Needed: the oval core that bends a thin ball bearing and so drives a strain wave gear. Heights run forward from its rear face.

- Bearing: 37 mm bore, 8 mm wide, from 0 to 8 mm, bonded on. It must be lifted 0.29 mm at two lobes on x and drawn in as much on y, and be stopped at its front. Its inner ring is 1.4 mm thick; the cage beyond must stay free.
- Hub: 20 mm through the centre; the cam floats 0.3 mm around it.
- Shim behind: 28 mm across, bearing on the cam at 3 mm.
- Coupling disc: 28 mm across, face at 8 mm, with two lugs on y, 4 mm wide and 2 mm high, reaching into the cam.
- About 1,050 N inward at each lobe; 2.1 Nm; 2,000 rpm.
- Lift selectable in 0.005 mm steps. Ovals cannot be ground.

The lift sets how tightly the gear meshes, so it needs closer control than milling alone gives. The ellipse is finish-milled on a turned C45 blank, gauged over its lobes and sorted into grades of 0.005 mm.

The half axes are 18.79 and 18.19 mm. Room for the bonding compound, 0.02 mm, comes off the short axis only, so the lobes keep their full lift.

A 39 mm rim, 1 mm high, stops the bearing. It stays just inside the inner ring's outer edge, even where that is drawn in: 19.5 against 19.61 mm.

The 20.6 mm bore gives the float. A 30 mm recess behind, 3 mm deep, takes the shim, and a 32 mm recess in front the disc. The drive slot, 4.04 mm wide and 2.2 mm deep, lies along the short axis, away from the loaded lobes.

CAD program (CadQuery, mm):

```python
"""Cam."""

import cadquery as cq

BREAK = 0.3
SLIDE_PLAY = 0.04
LOBE = 0.29  # how far the cam lifts the cup over the balls
WAVE_BORE = 37
WAVE_W = 8
CAM_RIM_D, CAM_RIM_H, CAM_RECESS_D, CAM_REAR_D, CAM_REAR_DEPTH = 39, 1, 32, 30, 3
CAM_PLAY = 0.02  # for retaining compound; it all comes off the minor axis, so that the lobes give their full lift
CAM_AXES = WAVE_BORE / 2 + LOBE, WAVE_BORE / 2 - LOBE - CAM_PLAY
FLOAT = 0.3  # how far the coupling lets the cam move off the hub's axis
LUG_W = 4
SLOT_L, SLOT_DEPTH, SLOT_CORNER = 31.5, 2.2, 1.75
HUB_D = 20
FLOAT_BORE = HUB_D + 2 * FLOAT


def section(*corners):
    """The half section of a round piece, from its corners (diameter, height)."""
    return cq.Workplane("XZ").polyline([(d / 2, z) for d, z in corners]).close()


height = WAVE_W + CAM_RIM_H
cam = cq.Workplane("XY").ellipse(*CAM_AXES).extrude(WAVE_W).faces("<Z").edges().chamfer(BREAK)
rim = cq.Workplane("XY", origin=(0, 0, WAVE_W)).circle(CAM_RIM_D / 2).extrude(CAM_RIM_H)
bore = section((0, 0), (CAM_REAR_D, 0), (CAM_REAR_D, CAM_REAR_DEPTH), (FLOAT_BORE, CAM_REAR_DEPTH), (FLOAT_BORE, WAVE_W - BREAK),
               (FLOAT_BORE + 2 * BREAK, WAVE_W), (CAM_RECESS_D, WAVE_W), (CAM_RECESS_D, height), (0, height)).revolve(360, (0, 0), (0, 1))
# The drive slot lies along the minor axis, where the cam carries no load
slot = (
    cq.Workplane("XY", origin=(0, 0, WAVE_W))
    .rect(LUG_W + SLIDE_PLAY, SLOT_L)
    .extrude(-SLOT_DEPTH)
    .edges("|Z")
    .fillet(SLOT_CORNER)
)

result = cam.union(rim).cut(bore).cut(slot)
```
